This wheel centre carries a rubber tyre on the shaft of a small gearmotor, in an indoor classroom car that needs 6,000 a year. Measured outward from the gearbox's front face, the 3 mm shaft ends at 9 mm and has a flat, 2.5 mm over it, from 1.5 mm on; the tyre's middle plane must lie at 7.5 mm, and a fixed cover reaches out to 1.4 mm. The tyre is 6.4 mm wide with a 27.2 mm bore, and has a groove inside, 0.6 mm deep and 2 mm wide at its mouth, along the middle; the motor stalls at 0.08 N m, and a hand leaning on the car puts up to 80 N on the wheel.

The wheel has to go on without a screw and run true, so I mould it in ABS with a D-bore. The bore is 0.06 mm free on the shaft, and three ribs, each crushed by 0.1 mm, hold it. They start 2.1 mm inside the hub, so the shaft is guided first. The flat carries the torque: 0.08 N m at its edge, 1.1 mm off centre, is about 70 N, spread along more than 6 mm of bore. A shoulder stops the shaft's end and so sets the tyre's plane.

The hub reaches 2.4 mm inboard for that length, and clears the cover by 0.5 mm.

The rim is 27.8 mm across, so it stretches the tyre by 0.6 mm, and a ridge fills the tyre's groove. The mould parts on this ridge. Three 3.1 mm spokes stand between windows, and a blind hole behind each one's outer end thins the plastic where it would sink.

The part in FreeCAD (millimetres):

```python
"""Wheel. z = 0 is the tyre's middle plane, and +z points away from the car."""

import math

import FreeCAD as App
import Part
from FreeCAD import Vector

DRAFT, ROOT_R = 0.6, 0.6
SLOPE = math.tan(math.radians(DRAFT))
TYRE_W = 6.4
RIM_D = 27.8
RIDGE_W, RIDGE_H = 2, 0.6  # keeps the tyre on the rim
WINDOWS, WINDOW_OUT, WINDOW_IN, SPOKE_W, WINDOW_OUT_R, WINDOW_IN_R, WINDOW_BLEND = 3, 10.6, 3.9, 3.1, 2.4, 1.6, 0.5
FACE_CROWN, CUP_D, CUP_FLOOR_D, CUP_DEPTH = 0.4, 6.2, 4.4, 1
EYE_D, EYE_COLLAR_D, EYE_COLLAR_FOOT_D, EYE_COLLAR_H = 1.8, 2.8, 3.6, 0.5
HUB_D, HUB_OUT = 6, 2.4
SPOKE_CORE_D, SPOKE_CORE_AT, SPOKE_CORE_DEPTH = 2.6, 11, 4.6
BORE_PLAY, WHEEL_PRESS, CRUSH_RIBS, CRUSH_R, CRUSH_L = 0.06, 0.2, 3, 0.3, 5  # on the diameter: the D-bore is free, and its ribs are crushed
WHEEL_X = 41.5
SHAFT_D = 3
SHAFT_FLAT = 2.5
SHAFT_L = 9
MOTOR_X = 34  # the gearbox's front face

Z_AXIS = Vector(0, 0, 1)


def polar(radius, angle, z=0):
    a = math.radians(angle)
    return Vector(radius * math.cos(a), radius * math.sin(a), z)


def window_outline(z, grow):
    """The wheel's window about +y, between hub, rim and straight spokes, grown by an offset."""
    spoke = 90 - 180 / WINDOWS
    side = spoke - 90  # from the window towards the spoke
    out_at, in_at = WINDOW_OUT - WINDOW_OUT_R, WINDOW_IN + WINDOW_IN_R
    out_angle = spoke + math.degrees(math.asin((SPOKE_W / 2 + WINDOW_OUT_R) / out_at))
    in_angle = spoke + math.degrees(math.asin((SPOKE_W / 2 + WINDOW_IN_R) / in_at))
    out_centre, in_centre = polar(out_at, out_angle), polar(in_at, in_angle)
    out_r, in_r = WINDOW_OUT_R + grow, WINDOW_IN_R + grow

    # Right half, from the rim to the hub, and its mirror image
    right = [
        polar(WINDOW_OUT + grow, out_angle),
        out_centre + polar(out_r, (out_angle + side) / 2),
        out_centre + polar(out_r, side),
        in_centre + polar(in_r, side),
        in_centre + polar(in_r, (in_angle - 180 + side) / 2),
        polar(WINDOW_IN - grow, in_angle),
    ]
    left = [Vector(-p.x, p.y, 0) for p in right]
    curves = [
        Part.Arc(left[0], Vector(0, WINDOW_OUT + grow, 0), right[0]),
        Part.Arc(right[0], right[1], right[2]),
        Part.LineSegment(right[2], right[3]),
        Part.Arc(right[3], right[4], right[5]),
        Part.Arc(right[5], Vector(0, WINDOW_IN - grow, 0), left[5]),
        Part.Arc(left[5], left[4], left[3]),
        Part.LineSegment(left[3], left[2]),
        Part.Arc(left[2], left[1], left[0]),
    ]
    outline = Part.Wire([c.toShape() for c in curves])
    return outline.translated(Vector(0, 0, z))


def shaft_section(play):
    """The 3 mm D-shaft of an N20 gearmotor, 2.5 over its flat."""
    r = (SHAFT_D + play) / 2
    y = SHAFT_FLAT - SHAFT_D / 2
    x = math.sqrt(r**2 - y**2)
    arc = Part.Arc(Vector(-x, y, 0), Vector(0, -r, 0), Vector(x, y, 0))
    flat = Part.LineSegment(Vector(x, y, 0), Vector(-x, y, 0))
    return Part.Face(Part.Wire([arc.toShape(), flat.toShape()]))


def wheel_windows():
    height = TYRE_W + FACE_CROWN
    bottom = window_outline(-TYRE_W / 2, 0)
    top = window_outline(-TYRE_W / 2 + height, height * SLOPE)
    window = Part.makeLoft([bottom, top], True, True)
    return [window.rotated(Vector(0, 0, 0), Z_AXIS, i * 360 / WINDOWS) for i in range(WINDOWS)]


half, rim = TYRE_W / 2, RIM_D / 2
hub_end, shaft_end = -half - HUB_OUT, MOTOR_X + SHAFT_L - WHEEL_X
cup_lip, cup_floor = (CUP_D / 2, half + FACE_CROWN), half + FACE_CROWN - CUP_DEPTH

points = [
    cup_lip, (CUP_FLOOR_D / 2, cup_floor), (EYE_COLLAR_FOOT_D / 2, cup_floor), (EYE_COLLAR_D / 2, cup_floor + EYE_COLLAR_H), (0, cup_floor + EYE_COLLAR_H),
    (0, hub_end), (HUB_D / 2 - 0.05, hub_end), (HUB_D / 2, -half - ROOT_R), (HUB_D / 2 + ROOT_R, -half), (rim - 0.3, -half), (rim - 0.03, -half + 0.3),
    (rim, -RIDGE_W / 2), (rim + RIDGE_H - 0.02, -RIDGE_W / 4), (rim + RIDGE_H, 0), (rim + RIDGE_H - 0.02, RIDGE_W / 4), (rim, RIDGE_W / 2),
    (rim - 0.03, half - 0.3), (rim - 0.3, half),
]
points = [Vector(x, 0, z) for x, z in points]

# The crowned face is level at the cup's lip
run = rim - 0.3 - CUP_D / 2
crown_r = (run**2 + FACE_CROWN**2) / (2 * FACE_CROWN)
crown_mid = points[0] + Vector(run / 2, 0, math.sqrt(crown_r**2 - (run / 2) ** 2) - crown_r)
crown = Part.Arc(points[-1], crown_mid, points[0]).toShape()
profile = Part.Face(Part.Wire(Part.makePolygon(points).Edges + [crown]))
wheel = profile.revolve(Vector(0, 0, 0), Z_AXIS, 360)

wheel = wheel.cut(wheel_windows())
if wheel.ShapeType != "Solid":
    wheel = wheel.Solids[0]

# The windows' edges on the crowned face
window_edges = [
    e for e in wheel.Edges
    if e.Vertexes and all(
        v.Z > half + 0.01 and WINDOW_IN - 0.2 < math.hypot(v.X, v.Y) < WINDOW_OUT + 0.2
        for v in e.Vertexes
    )
]
wheel = wheel.makeFillet(WINDOW_BLEND, window_edges)

cores = [
    Part.makeCone(SPOKE_CORE_D / 2, SPOKE_CORE_D / 2 - SPOKE_CORE_DEPTH * SLOPE, SPOKE_CORE_DEPTH,
                  polar(SPOKE_CORE_AT, 90 + 180 / WINDOWS + i * 360 / WINDOWS, -half))
    for i in range(WINDOWS)
]
wheel = wheel.cut(cores)

# The D-bore ends at a shoulder, on which the shaft stops
bore = shaft_section(BORE_PLAY).translated(Vector(0, 0, hub_end)).extrude(Vector(0, 0, shaft_end - hub_end))
wheel = wheel.cut(bore)

ribs = [
    Part.makeCylinder(CRUSH_R, CRUSH_L,
                      polar((SHAFT_D - WHEEL_PRESS) / 2 + CRUSH_R, -90 + i * 360 / CRUSH_RIBS, shaft_end - CRUSH_L))
    for i in range(CRUSH_RIBS)
]
wheel = wheel.fuse(ribs).removeSplitter()

wheel = wheel.cut(Part.makeCone(SHAFT_D / 2 + 0.3, EYE_D / 2, 0.9, Vector(0, 0, hub_end)))
wheel = wheel.cut(Part.makeCylinder(EYE_D / 2, TYRE_W + HUB_OUT + 2, Vector(0, 0, hub_end - 1)))

result = wheel.removeSplitter()
Part.show(result)
```
